We need 400 blades a year for the anticlockwise propellers of a quadcopter, two to a propeller, each giving up to 19 N of lift at 5,100 rpm. Its pivot is parallel to the rotor's axis and 20 mm from it, on a 4 mm shoulder screw sized for a pull of 630 N; the root sits in a gap 6 mm high that also holds two 0.5 mm washers 12 mm across, beside a boss whose flank is 14 mm from the pivot. The tip may reach 240 mm from the pivot, the blade must swing freely by hand for packing, and pairs have to match in weight and shape.

Twist, thin edges and matched pairs settle the process: the blade is injection moulded in glass-filled nylon, and 400 a year of one hand justify the mould.

The root is a disc 20 mm across and 5 mm thick, which fills the gap between the washers and clears the boss by 4 mm. A 6 mm eye takes a moulded-in brass bush, so the nylon doesn't wear on the screw. At the eye, 14 x 5 mm of nylon remains, and 630 N gives 9 MPa.

The blade is widest, about 42 mm, near its root, and narrows toward a tip 235 mm out. Its pitch falls from about 24 to 10 degrees, because the outer part moves faster. Thickness drops from about 4.9 to 1.5 mm to keep weight inboard. The section centres rise about 1 degree toward the tip, so the blade's own pull counters the bending from lift. The trailing edge keeps a 0.8 mm land, which fills in the mould.

The model, in CadQuery:

```python
"""CCW blade."""

import cadquery as cq

ROOT_D, ROOT_T, ROOT_EDGE, TRAILING_LAND = 20, 5, 1, 0.8
EYE_D = 6
BLADE_ROWS = (
    (4, (8.5, -0.3), (-8.5, -1.3), 4.9),
    (10, (10.5, 0), (-10, -1.5), 5.3),
    (15, (14.5, 2), (-12, -3.5), 5.3),
    (21, (17.5, 4.5), (-14.5, -6), 5),
    (27, (19, 6), (-17, -8), 4.6),
    (34, (19, 7.5), (-20, -9.5), 4.2),
    (90, (17, 6.5), (-17, -5), 3.3),
    (160, (12.5, 5.5), (-12.5, -1), 2.5),
    (229, (8, 5), (-8.5, 2), 1.8),
    (235, (6.5, 8), (-8, 5.5), 1.6),
)
AEROFOIL = ((0.04, 0.24, -0.2), (0.15, 0.47, -0.31), (0.33, 0.58, -0.32), (0.65, 0.4, -0.19))  # chord share, back, face


def aerofoil(row, hand):
    """The back, the trailing land and the face of one blade section."""
    span, (lead_y, lead_z), (trail_y, trail_z), thick = row
    point = lambda share, rise: (hand * (lead_y + share * (trail_y - lead_y)), lead_z + share * (trail_z - lead_z) + rise)
    back = [point(0, 0), *[point(s, up * (thick - 0.2) + s * TRAILING_LAND) for s, up, _ in AEROFOIL], point(1, TRAILING_LAND)]
    face = [point(0, 0), *[point(s, down * (thick - 0.2)) for s, _, down in AEROFOIL], point(1, 0)]
    knots = [0, *[s**0.75 for s, _, _ in AEROFOIL], 1]
    return (
        cq.Workplane("YZ", origin=(span, 0, 0))
        .spline(back, parameters=knots)
        .lineTo(*face[-1])
        .spline(face, parameters=knots)
        .wire()
        .val()
    )


def blade_root():
    return (
        cq.Workplane("XY")
        .circle(ROOT_D / 2)
        .extrude(ROOT_T / 2, both=True)
        .edges("%CIRCLE")
        .fillet(ROOT_EDGE)
    )


hand = 1

blade = cq.Solid.makeLoft([aerofoil(row, hand) for row in BLADE_ROWS], True)
eye = cq.Workplane("XY").circle(EYE_D / 2).extrude(ROOT_T, both=True)

result = cq.Workplane(obj=blade).union(blade_root()).cut(eye)
```
